Closes the outer end of a greased pivot at the tail of a robot's elbow housing. All heights are from the housing's boss face, plus being outward.

- Housing: 47 mm bearing bore; three M4 threads on a 56 circle.
- Inside the bore: the outer ring ends at −6.5, the turning inner ring at −3; the roller cage needs a 44 mm bore beside it.
- A turning hexagon nut, 30 across flats, reaches +5; the pin's end reaches +6.
- The cap carries no bearing load, but must keep grease in and welding dust out.
- Fresh grease comes in at the pivot's other end; used grease leaves here, through an M6 port with a plug.
- 400 a year.

Nothing loads this cap, so it only has to clear what turns inside and seal what does not. Aluminium 6061 turned from bar is light and quick to make, and needs no pattern.

A spigot of 46.96 centres it in the bore. It ends 1.5 short of the outer ring, so the screws cannot push on the bearing. Its mouth is bored 44 for the cage. Farther out the bore drops to 37, just over 1 mm clear of the nut's corners, and its floor stays 1 clear of the pin.

The flange is 66 across and 4 thick. The crown starts at 47, which leaves 1 mm beside the M4 screw heads. Its end is 5 thick to give the M6 plug its thread. The flange is bedded in liquid gasket.

The part in FreeCAD (millimetres):

```python
"""Tail cap. The housing's boss face is at height 60, and plus is outward."""

import math
import FreeCAD as App
import Part
from FreeCAD import Vector

PLAY = 0.04


def polar(r, angle):
    return r * math.cos(math.radians(angle)), r * math.sin(math.radians(angle))


def bolt_circle(d, count, first=0):
    return [polar(d / 2, first + 360 * k / count) for k in range(count)]


TAIL_CAP_SPOTS = bolt_circle(56, 3, 95)
TAPER_D = 47
TAIL_CAP_OUTSIDE = [(TAPER_D - 1, 55), (TAPER_D - PLAY, 55.5), (TAPER_D - PLAY, 60), (66, 60), (66, 63), (64, 64), (47, 64), (45, 70), (41, 72)]
CAGE_ROOM_D = 44  # the least housing bore beside the cage of a 32005
PIVOT_CAP_INSIDE = [(CAGE_ROOM_D, 55), (CAGE_ROOM_D, 58), (37, 58), (37, 67), (0, 67)]
TAIL_CAP_HOLES = [Part.makeCylinder(4.5 / 2, 4, Vector(x, y, 64 - 4)) for x, y in TAIL_CAP_SPOTS]
PIVOT_CAP_PORT = Part.makeCylinder(6 / 2, 5, Vector(0, 0, 72 - 5))


def turn(outside, inside):
    """Revolves the section between an outer and an inner row of corners."""
    corners = [*outside, (0, outside[-1][1]), *inside[::-1]]
    points = [Vector(d / 2, 0, z) for d, z in corners]
    section = Part.Face(Part.makePolygon([*points, points[0]]))
    return section.revolve(Vector(0, 0, 0), Vector(0, 0, 1), 360)


result = turn(TAIL_CAP_OUTSIDE, PIVOT_CAP_INSIDE).cut([*TAIL_CAP_HOLES, PIVOT_CAP_PORT])
Part.show(result)
```
